Two rods keep a palletizing robot's tool level, and at the elbow a crank has to pass the pull of one to the other. Design the crank; 300 a year, for dusty halls at 0 to 45 °C.

Datum: the elbow axis and the outer face of the rods' eyes, which are 44 mm thick. The rear rod's pin is 360 mm away, 15° above level to the rear; the front rod's is 405 mm away, 42.5° above level to the front. Each pin turns in two taper bearings, 30 × 55 × 17 mm, set 5 mm apart, and the elbow shaft in two of 50 × 80 × 20 mm, set 20 mm apart. The elbow shaft's foot ends 29 mm behind the datum face. Every pivot needs a seal on the rods' side and a cap outside. A rod carries up to 8.7 kN; the crank passes on about 500 N m.

The rods pull beside the crank, not in its plane, so it must resist tilting as well as bending. I place the hub to suit: it begins 26 mm behind the eyes' face, which brings the middle of its first bearing within 15 mm of the rods' plane. The hub is 88 mm long. The two tip bosses are 60 mm long and start 2 mm clear of the eyes.

One arched web, 30 mm thick, joins all three. Two windows take weight out of its middle and leave the metal along the edges, where it resists bending.

Ductile iron suits a shape with thick bosses on a thin web. It is sand cast with the parting in the web's mid-plane, so bosses and windows draw both ways and the windows need no core. The pivots are bored in one clamping from each side, because their spacing decides whether the tool stays level. All bearing seats are 0.02 mm tight.

CAD program (FreeCAD, mm):

```python
"""Bell crank. Z is the elbow axis and runs outward, with the outer face of the rods' eyes at z = 200; X points to the front and Y up."""

import math
import FreeCAD as App
import Part
from FreeCAD import Vector

REAR_ARM, REAR_ANGLE, FRONT_ARM, FRONT_ANGLE = 360, 165, 405, 42.5  # the bell crank
ROD_PLANE = 178
DRAFT, LEAD_IN = 1.5, 1
SLOPE = math.tan(math.radians(DRAFT))
TIGHT = 0.02  # bearing seats, under the outer ring
PITCH = {3: 0.5, 4: 0.7, 5: 0.8, 6: 1, 8: 1.25, 10: 1.5, 12: 1.75, 14: 2, 16: 2}
SMALL_TAPER, LARGE_TAPER = (30, 55, 17, 13), (50, 80, 20, 15.5)  # 32006, 32010
BOSS_R, BOSS_L, BOSS_GAP, SEAT_DEEP, RIDGE = 40, 60, 2, 25, 5
HUB_R, HUB_FROM, HUB_SEAT_DEEP, HUB_RIDGE = 57, 174, 29, 20
CAP_SPIGOT = 2
PIVOT_CAP_SCREW_R = 34
HUB_CAP_SCREW_R = 49
HUB_CAP_SEAT = 88
FRONT_CAP_TURN = 65
EYE_W = 44
EYE_NEAR = ROD_PLANE + EYE_W / 2
CRANK_FROM, CRANK_TO = EYE_NEAR + BOSS_GAP, EYE_NEAR + BOSS_GAP + BOSS_L
WEB_FAR, WEB_MID, WEB_NEAR = 208, 223, 238


def polar(radius, angle):
    return radius * math.cos(math.radians(angle)), radius * math.sin(math.radians(angle))


def circle_of(radius, count, phase=0):
    return [polar(radius, phase + 360 * k / count) for k in range(count)]


REAR_PIN, FRONT_PIN = polar(REAR_ARM, REAR_ANGLE), polar(FRONT_ARM, FRONT_ANGLE)


def turned(*profile):
    """A solid about Z from (radius, z) points."""
    points = [Vector(r, 0, z) for r, z in profile]
    face = Part.Face(Part.makePolygon(points + points[:1]))
    return face.revolve(Vector(0, 0, 0), Vector(0, 0, 1), 360)


def depth_inside(side, point):
    """How far the point lies inside a side of a clockwise outline, and the inward normal there."""
    if len(side) == 2:
        along = side[1] - side[0]
        normal = Vector(along.y, -along.x, 0).normalize()
        return (point - side[0]).dot(normal), normal
    circle = Part.Circle(*side)
    ray = point - circle.Center
    distance = ray.Length
    turn = (side[1] - side[0]).cross(side[2] - side[1]).z
    sign = 1 if turn > 0 else -1
    return sign * (distance - circle.Radius), ray * (sign / distance)


def corner_round(before, after, radius):
    """The centre of the arc that rounds a corner, and the inward normals where it meets the two sides."""
    centre = after[0]
    for _ in range(20):
        d1, n1 = depth_inside(before, centre)
        d2, n2 = depth_inside(after, centre)
        e1, e2 = radius - d1, radius - d2
        det = n1.x * n2.y - n1.y * n2.x
        centre = centre + Vector((e1 * n2.y - e2 * n1.y) / det, (e2 * n1.x - e1 * n2.x) / det, 0)
    return centre, n1, n2


def section(outline, radii, z, inset):
    """The clockwise outline at z, moved inwards; each radius rounds the start of its side."""
    sides = [[Vector(x, y, z) for x, y in side] for side in outline]
    corners = [corner_round(sides[k - 1], sides[k], radii[k]) for k in range(len(sides))]
    edges = []
    for k, side in enumerate(sides):
        centre, n1, n2 = corners[k]
        r = radii[k] - inset
        start = centre - n2 * r
        edges.append(Part.Arc(centre - n1 * r, centre - (n1 + n2).normalize() * r, start).toShape())
        following = (k + 1) % len(sides)
        end = corners[following][0] - corners[following][1] * (radii[following] - inset)
        if len(side) == 3:
            middle = side[1] + depth_inside(side, side[1])[1] * inset
            edges.append(Part.Arc(start, middle, end).toShape())
        else:
            edges.append(Part.LineSegment(start, end).toShape())
    return Part.Wire(edges)


def drafted(outline, radii, low, mid, high, taper=DRAFT):
    """The outline at the parting, drawn both ways with draft."""
    slope = math.tan(math.radians(taper))
    return Part.makeLoft([section(outline, radii, z, abs(z - mid) * slope) for z in (low, mid, high)], True, True)


def blend(casting, radius, *points):
    """Fillets the inside corners that run past the points."""
    edges = []
    for point in points:
        vertex = Part.Vertex(*point)
        edges.append(min(casting.Edges, key=lambda e: e.distToShape(vertex)[0]))
    return casting.makeFillet(radius, edges)


def boss(radius, low, mid, high):
    """A cast barrel, widest at the parting."""
    return turned((0, low), (radius - (mid - low) * SLOPE, low), (radius, mid), (radius - (high - mid) * SLOPE, high), (0, high))


def bored(diameter, depth):
    """A seat below z = 0 with its lead-in."""
    r = diameter / 2
    return turned((0, 0), (r + LEAD_IN, 0), (r, -LEAD_IN), (r, -depth), (0, -depth))


def drill_point(diameter, angle=140):
    return diameter / 2 / math.tan(math.radians(angle / 2))


def tap_drill(m):
    return round((m - PITCH[m]) * 10 + 0.1) / 10


def tapped(m, depth):
    """A blind thread below z = 0; the drill goes three pitches deeper."""
    core, drill = tap_drill(m), depth + 3 * PITCH[m]
    return turned((0, 0), (m / 2, 0), (m / 2, -depth), (core / 2, -depth), (core / 2, -drill), (0, -drill - drill_point(core)))


def pattern(feature, points):
    return [feature.translated(Vector(x, y, 0)) for x, y in points]


def bearing_seats(bearing, length, first, ridge):
    """Two outer ring seats with a ridge between them, from z = 0 up to length."""
    r, inner = (bearing[1] - TIGHT) / 2, bearing[1] / 2 - 3
    return turned((0, 0), (r + LEAD_IN, 0), (r, LEAD_IN), (r, first), (inner, first), (inner, first + ridge), (r, first + ridge),
                  (r, length - LEAD_IN), (r + LEAD_IN, length), (0, length))


def pivot_cuts(pin, turn=0):
    """What is machined in a rod pivot's boss: the eye lies under CRANK_FROM, the cap on CRANK_TO."""
    holes = pattern(tapped(4, 9).translated(Vector(0, 0, BOSS_L)), circle_of(PIVOT_CAP_SCREW_R, 4, 45 + turn))
    cuts = [bearing_seats(SMALL_TAPER, BOSS_L, SEAT_DEEP, RIDGE)] + holes
    return [cut.translated(Vector(*pin, CRANK_FROM)) for cut in cuts]


def crank_casting():
    web = [((-360, 128), (-10, 268), (298, 310)),
           ((298, 310), (314, 240)),
           ((314, 240), (165, 143), (47, -27)),
           ((47, -27), (-26, -47)),
           ((-26, -47), (-200, 29), (-350, 57)),
           ((-350, 57), (-360, 128))]
    rear_window = [((-284, 128), (-180, 178), (-79, 216)),
                   ((-79, 216), (-40, 86)),
                   ((-40, 86), (-70, 64), (-90, 30)),
                   ((-90, 30), (-180, 62), (-266, 78)),
                   ((-266, 78), (-284, 128))]
    front_window = [((-48, 227), (90, 259), (232, 280)),
                    ((232, 280), (220, 224)),
                    ((220, 224), (131, 158), (66, 72)),
                    ((66, 72), (37, 91), (-4, 97)),
                    ((-4, 97), (-48, 227))]
    crank = drafted(web, [10] * 6, WEB_FAR, WEB_MID, WEB_NEAR)
    for window, radii in ((rear_window, (18, 20, 6, 4, 18)), (front_window, (20, 24, 26, 5, 6))):
        crank = crank.cut(drafted(window, radii, WEB_FAR - 1, WEB_MID, WEB_NEAR + 1, taper=-DRAFT))
    crank = crank.makeFillet(6, [e for e in crank.Edges if round(e.CenterOfMass.z, 3) in (WEB_FAR, WEB_NEAR)])

    pivot = boss(BOSS_R + 1, CRANK_FROM, WEB_MID, CRANK_TO)
    bosses = [boss(HUB_R + 1, HUB_FROM, WEB_MID, CRANK_TO)] + pattern(pivot, (REAR_PIN, FRONT_PIN))
    crank = crank.multiFuse(bosses).removeSplitter()
    return blend(crank, 4, *[(*corner, z) for corner in ((-17, 55), (259, 264), (-316, 118), (-311, 75)) for z in (WEB_FAR, WEB_NEAR)])


hub_seats = bearing_seats(LARGE_TAPER, CRANK_TO - CAP_SPIGOT - 1 - HUB_FROM, HUB_SEAT_DEEP, HUB_RIDGE)
hub_cap = [bored(HUB_CAP_SEAT, CAP_SPIGOT + 1)] + pattern(tapped(4, 9), circle_of(HUB_CAP_SCREW_R, 4))

cuts = [hub_seats.translated(Vector(0, 0, HUB_FROM))]
cuts += [cut.translated(Vector(0, 0, CRANK_TO)) for cut in hub_cap]
cuts += pivot_cuts(REAR_PIN) + pivot_cuts(FRONT_PIN, FRONT_CAP_TURN)

result = crank_casting().cut(cuts).removeSplitter()
Part.show(result)
```
